Three of these hold a brake's fixed plate off its magnet's pole face. Between the two lie an armature 2.8 mm thick and a friction disc 2.5 mm thick, and with the magnet on there must be 0.10 to 0.12 mm of free travel. Both thicknesses vary from brake to brake.

The spacers stand on a 45 mm circle. An M2 screw passes through each into the magnet. The disc inside them turns and is 40.4 mm across; the magnet's rim outside is 50.5 mm. The armature slides along the spacers and leans on them with half the braking torque, 0.93 Nm, which could fall on one spacer alone. The fixed plate passes the other half into the three screwed joints. The armature's slots will be cut to suit your outside diameter. The place is dry, at up to 100 °C. Yearly need: 150,000.

Length is what matters: 0.1 + 2.8 + 2.5 = 5.4 mm. No practical tolerance on armature and disc would keep the travel within 0.02 mm, so the spacers are ground in sets of three, in grades 0.02 mm apart, and a set is picked for each measured pair.

The outside is 4 mm. On the 45 mm circle that clears the turning disc by 0.3 mm and stays 0.75 mm inside the rim. A 2.2 mm bore passes the M2 screw and leaves a 0.9 mm wall. If one spacer takes the whole 0.93 Nm, it sees 0.93 / 0.0225 = 41 N. Its third of the plate's half adds 14 N. That is small for a steel tube clamped at both ends.

The blank is cupped from C10C wire and pierced on a header, which wastes little metal at this number. Both ends are then ground. A film of oil protects the bare steel in store only. It must be washed off before the brake is assembled: the friction disc turns 0.3 mm away, and oil that creeps onto its faces would cost braking torque. In this dry place the steel can then stay bare.

CAD program (build123d, mm):

```python
"""Brake spacer. Ground in sets of three, in grades 0.02 apart. The set is picked to the measured armature and disc for a gap of 0.10 to 0.12"""

from build123d import *

CLEAR = {2: 2.2, 2.5: 2.9, 3: 3.4}
AIR_GAP = 0.1
ARMATURE_T = 2.8
DISC_T = 2.5
SPACER_D = 4
SPACER_BORE = CLEAR[2]
SPACER_L = AIR_GAP + ARMATURE_T + DISC_T
ON_BASE = (Align.CENTER, Align.CENTER, Align.MIN)


def ring(outside, bore, height):
    with BuildPart() as plain:
        Cylinder(outside / 2, height, align=ON_BASE)
        Hole(bore / 2)
    return plain.part


with BuildPart() as spacer:
    add(ring(SPACER_D, SPACER_BORE, SPACER_L))

result = spacer.part
```
